- One of two guides that keep a plastic tote in place on a robot's carriage floor while the robot shifts sideways.
- Datum: x forward from the tower's front face, y from the carriage's centre, z from the floor.
- The tote slides in along x and comes to rest with its base at x 94 to 454, y ±280. From z 12 up, a skirt stands out to y ±300.
- A hook under its front rim draws it in tipped on its rear edge, and holds it so: the front edge of its base is 7 mm above the floor.
- It may arrive up to 7 mm off centre.
- Under the floor sheet, ledges with their centre lines at y ±322.5 can take screws. Frame tubes begin at y ±335.
- Side load: 30 kg at 1.5 m/s², or 45 N, with rubbing at every tote change.
- Needed: 200 a year.

The load is small, but the guide rubs on polypropylene at every change of tote, so I choose acetal: it slides well and doesn't scrape the tote. It is a flat shape, so a laser cuts it from plate.

At 10 mm high it fits under the skirt with 2 mm to spare and bears on the tote's base. Its face is at y 284, which leaves 4 mm of play on each side.

The strip is 340 long. At each end the face falls back by 19 mm over the last 50, which is wide enough for a tote that comes 7 mm off centre. Only one end needs that. With both ends alike, though, the same piece turned round serves the other side.

Two countersunk M4 screws, 240 apart, go through the floor into the ledge. They are 20 long: 10 mm of guide and 3 mm of floor leave 7 mm, which takes in the whole of the ledge's 4 mm wall. The back edge is at y 333, 2 mm clear of the tubes.

The lead-in sets the height. The front edge of the base comes in 7 mm above the floor, so a guide 8 mm high would meet only 1 mm of it, and a rounded or worn edge could ride up onto the guide. At 10 mm there is 3 mm of hold.

The model, in CadQuery:

```python
"""Tote guide, as it lies on the +y side.

The origin is at mid-length on the ledge's centre line, on the floor: x 320, y 322.5, z 0 from the brief's datum.
"""

import cadquery as cq

SIDES = (-1, 1)  # to the rear and to the front of the guide's middle
CLEAR = {2: 2.4, 2.5: 2.9, 3: 3.4, 4: 4.5, 5: 5.5, 6: 6.6, 8: 9, 10: 11, 12: 13.5}  # ISO 273 clearance holes
CAR_HALF = 375
TUBE = 40
CAR_IN = CAR_HALF - TUBE
JOIST_W = 25
GUIDE_L = 340
GUIDE_END = 50
GUIDE_Y = 284
GUIDE_H = 10  # the base's front edge comes in 7 up, and the skirt begins at 12

LEDGE_Y = CAR_IN - JOIST_W / 2
GUIDE_HOLES = [(s * (GUIDE_L / 2 - GUIDE_END), 0) for s in SIDES]

half, back, face = GUIDE_L / 2, JOIST_W / 2 - 2, GUIDE_Y - LEDGE_Y
guide = (
    cq.Workplane("XY")
    .polyline([
        (half - GUIDE_END, face),
        (half, face / 2),
        (half, back),
        (-half, back),
        (-half, face / 2),
        (GUIDE_END - half, face),
    ])
    .close()
    .extrude(GUIDE_H)
    .edges("|Z and (<X or >X)").fillet(3)
    .edges("|Z").edges("<Y").fillet(20)
    # Holes for ISO 10642 heads.
    .faces(">Z").workplane(origin=(0, 0, GUIDE_H))
    .pushPoints(GUIDE_HOLES)
    .cskHole(CLEAR[4], 2 * 1.12 * 4, 90)
)

result = guide
```
